Grippers bolt to this plate at the tip of a collaborative robot arm, and are changed often. Its outer face must follow ISO 9409-1-50-4-M6: a Ø63 h8 spigot, a Ø31.5 H7 recess, four M6 threads on a 50 mm circle and a 6 mm pin hole on the same circle. Behind it stands a Ø88 housing with a Ø63 bore, whose front face lies 15 mm behind the tool face. That housing has eight 4.5 mm through holes on a 72 mm circle, the first at 22.5°, for long M4 screws put in from the tool side, and a 3 mm dowel at radius 36 in line with the tool's pin. A 1 mm O-ring lies in the bore's chamfered edge. The plate passes on 204 N m of bending and 70 N m of twist, and must keep jets of water out. Plan for 500 a year.

Repeated tool changes wear threads, and a 204 N m moment taken by two opposite M6 screws, 50 mm apart, pulls one of them with about 4 kN. I therefore choose 7075-T6, turned from bar, drilled, tumbled and anodised.

The 15 mm is split into a 9 mm plate of Ø88 and a 6 mm spigot of Ø63 for the tool. The M4 heads sit in counterbores 4.5 mm deep, just outside the spigot, which leaves 4.5 mm of metal under them. Spread over eight screws on 72 mm, the same moment pulls about 1.4 kN on the worst one.

A 3 mm pilot on the back, 0.04 mm under the bore, centres the plate and closes over the O-ring. With it the plate is 18 mm thick at the M6 holes. These are drilled 12 mm deep, so they stay blind and let no water through. The rim has a 3 mm chamfer, kinder to hands. The dowel hole behind is 0.03 mm loose and lines up with the tool's pin hole.

CAD program (CadQuery, mm):

```python
"""Tool flange.

z = 0 is the back end of the housing behind it, 53 from that housing's front face. The tool face lies at z = -68 and looks down.
"""

import math
import cadquery as cq

TOOL = 152  # J5 to the tool face
PITCH = {2: 0.4, 2.5: 0.45, 3: 0.5, 4: 0.7, 5: 0.8, 6: 1, 8: 1.25, 10: 1.5, 14: 2}
TAP_DRILL = {2: 1.6, 2.5: 2.05, 3: 2.5, 4: 3.3, 5: 4.2, 6: 5, 8: 6.8}
CLEARANCE = {2: 2.4, 2.5: 2.9, 3: 3.4, 4: 4.5, 5: 5.5, 6: 6.6, 8: 9, 10: 11, 14: 15.5}
COUNTERBORE = {2.5: 5, 3: 6, 4: 7.5, 5: 9, 6: 10.5, 8: 14}
PLAY = 0.04  # off a spigot that centres in an H7 bore
LEAD_IN = 0.5
BROKEN_EDGE = 0.4
BRANCH_Z = 84

MODULE, MODULE_BORE, MODULE_LENGTH, MODULE_PILOT = 88, 63, 53, 3
MODULE_CIRCLE, MODULE_SCREWS = 72, 8
FLANGE_PLATE, FLANGE_GRIP = 9, 4.5
ISO_FACE, ISO_RECESS, ISO_RECESS_DEPTH, ISO_CIRCLE, ISO_M, ISO_PIN, ISO_PIN_DEPTH = 63, 31.5, 6, 50, 6, 6, 7  # ISO 9409-1-50-4-M6
MODULE_DOWEL, MODULE_DOWEL_R = 3, 36
TOOL_FACE = TOOL - BRANCH_Z


def stepped_holes(r, start, count, z, *steps, down=False):
    """What holes on a circle round z take away below their mouths, which look up or down: steps of (diameter, depth)."""
    places = cq.Workplane("XY", origin=(0, 0, z)).polarArray(r, start, 360, count)
    tools = cq.Workplane("XY")
    for d, depth in steps:
        tools = tools.union(places.circle(d / 2).extrude(depth if down else -depth, combine=False))
    return tools


def tap_depths(m, engaged):
    """Depth of thread and of drill for a screw that goes in so far."""
    thread = math.ceil(2 * (engaged + 1.5 * PITCH[m])) / 2
    return thread, thread + math.ceil(3 * PITCH[m]) / 2


def tapped_hole(m, engaged):
    thread, drill = tap_depths(m, engaged)
    return (m, thread), (TAP_DRILL[m], drill)


def reamed_hole(d, depth):
    return (d, depth), (round(d - 0.2, 1), depth + 0.6)


def tool_flange_outlines():
    """(r, z) of the tool flange, beginning at the tool face: outside, the pilot on its back, and the recess."""
    face, back, r, pilot = -TOOL_FACE, -MODULE_LENGTH, MODULE / 2, (MODULE_BORE - PLAY) / 2
    boss = ISO_FACE / 2 - 0.01
    return ([(boss - LEAD_IN, face), (boss, face + LEAD_IN), (boss, back - FLANGE_PLATE), (r - 3, back - FLANGE_PLATE), (r, back - FLANGE_PLATE + 3), (r, back - BROKEN_EDGE)],
            [(r - BROKEN_EDGE, back), (pilot, back), (pilot, back + MODULE_PILOT - 0.3), (pilot - 0.3, back + MODULE_PILOT)],
            [(ISO_RECESS / 2 + LEAD_IN, face), (ISO_RECESS / 2, face + LEAD_IN), (ISO_RECESS / 2, face + ISO_RECESS_DEPTH)])


outside, pilot, recess = tool_flange_outlines()
flange = (
    cq.Workplane("XZ")
    .polyline([*outside, *pilot, (0, pilot[-1][1]), (0, recess[-1][1]), *recess[::-1]])
    .close()
    .revolve(360, (0, 0, 0), (0, 1, 0))
    .cut(stepped_holes(ISO_CIRCLE / 2, 45, 4, -TOOL_FACE, *tapped_hole(ISO_M, 9), down=True))
    .cut(stepped_holes(ISO_CIRCLE / 2, 0, 1, -TOOL_FACE, *reamed_hole(ISO_PIN, ISO_PIN_DEPTH), down=True))
    .cut(stepped_holes(MODULE_CIRCLE / 2, 22.5, MODULE_SCREWS, -MODULE_LENGTH - FLANGE_PLATE,
                       (COUNTERBORE[4], FLANGE_PLATE - FLANGE_GRIP), (CLEARANCE[4], FLANGE_PLATE), down=True))
    .cut(stepped_holes(MODULE_DOWEL_R, 0, 1, -MODULE_LENGTH, *reamed_hole(MODULE_DOWEL + 0.03, 4.5)))
)

result = flange
```
